An emergency stop button sits in a recess in a loader's side wall, and its 7 mm electric lead and two 10 mm air lines have to come down to it past a hot exhaust tank without being chafed. They start above a 30 mm shelf and end inside the recess, a horizontal tube of 170 mm outside diameter and 8 mm wall whose axis is 275 mm below the shelf's top; the way down lies in a 63 mm gap between the tank's lid and the side wall. Water standing on the shelf must not run down to the button; 40 a year.

A straight steel tube guards all three lines and is the cheapest form for it. Side by side, two air lines and the lead take 31 mm, with 2 mm between them. Pipe of 42.4 × 3.2 mm has a 36 mm bore, which leaves room for a rubber bush at each end, and it passes the 63 mm gap with about 20 mm to spare.

It is 224 mm long. The upper end stands 20 mm above the shelf, so water lying there stays out. The lower end reaches 6 mm past the inner wall at the recess's crown and still 3 mm at the pipe's sides, where the round wall is lower. A square saw cut therefore does, without a fish-mouth.

S355 pipe welds to both the shelf and the recess, and is painted with them.

CAD program (CadQuery, mm):

```python
"""Conduit, drawn upright from its lower end at z = 0; the shelf's top is then at z = 204. CONDUIT_Z holds the heights of its two ends above the ground."""

import cadquery as cq

CONDUIT_D = 42.4
CONDUIT_WALL = 3.2
CONDUIT_Z = (746, 970)


def pipe(d, wall, length):
    return cq.Workplane("XY").circle(d / 2).circle(d / 2 - wall).extrude(length)


result = pipe(CONDUIT_D, CONDUIT_WALL, CONDUIT_Z[1] - CONDUIT_Z[0])
```
